An optical distance sensor looks out through a robot's dark plastic shell. Light from its emitter reflects off the shell's inner face straight into its receiver and spoils the reading. We need a small seal that parts the two, right up to the shell.

The sensor is 4.4 × 2.4 mm and stands 1 mm above its circuit board. Its two openings, 0.8 mm across, are 2.6 mm apart on its long middle line. The shell's inner face is 0.65 mm in front of the sensor, give or take 0.1, and curves gently at a radius of 45 mm. Each opening works in a cone of 18°, which must stay clear. Keep within 8 × 5.5 mm on the board. The seal has to stay on during assembly without glue, and must not push the sensor hard. 60,000 a year.

Only a soft piece can touch the shell through 0.1 mm of scatter without loading the sensor, so this is black silicone, compression moulded. It stands 0.8 mm above the sensor and is squeezed by 0.15 in the nominal gap; at the widest gap it still touches.

Two holes of 1.3 mm, 2.6 apart, leave a wall of 1.3 between emitter and receiver. At the shell an 18° cone from a 0.8 opening has grown to 0.4 + 0.65 × tan 9° = 0.5 in radius, inside the hole's 0.65.

A skirt holds it on. Its pocket is 7% smaller than the sensor, about 4.07 × 2.22, so it grips by stretch and needs no glue. The skirt is 0.7 deep and stops 0.3 above the board, clear of the solder. Outside it measures 6.2 × 4.3 with rounded corners, which leaves about 1 mm of wall round the sensor. A two-plate mould is enough.

CAD program (CadQuery, mm):

```python
"""Range boot. It lies on the sensor at z = 0, and its skirt is stretched round it."""

import cadquery as cq

RANGE_CHIP = (4.4, 2.4, 1)
RANGE_BOOT, RANGE_SKIRT, BOOT_STRETCH, RANGE_HOLE_D, RANGE_HOLE_PITCH = (6.2, 4.3, 0.8), 0.7, 1.08, 1.3, 2.6  # squeezed by a fifth, it parts emitter from receiver up to the shell
HANGING = (True, True, False)

skirt_plane = cq.Workplane("XY").workplane(offset=-RANGE_SKIRT)

boot = (
    skirt_plane
    .box(*RANGE_BOOT[:2], RANGE_SKIRT + RANGE_BOOT[2], centered=HANGING)
    .edges("|Z").fillet(1)
    .faces(">Z").workplane(origin=(0, 0, 0))
    .rarray(RANGE_HOLE_PITCH, 1, 2, 1)
    .hole(RANGE_HOLE_D)
    .cut(skirt_plane.box(RANGE_CHIP[0] / BOOT_STRETCH, RANGE_CHIP[1] / BOOT_STRETCH, RANGE_SKIRT, centered=HANGING))
)

result = boot
```
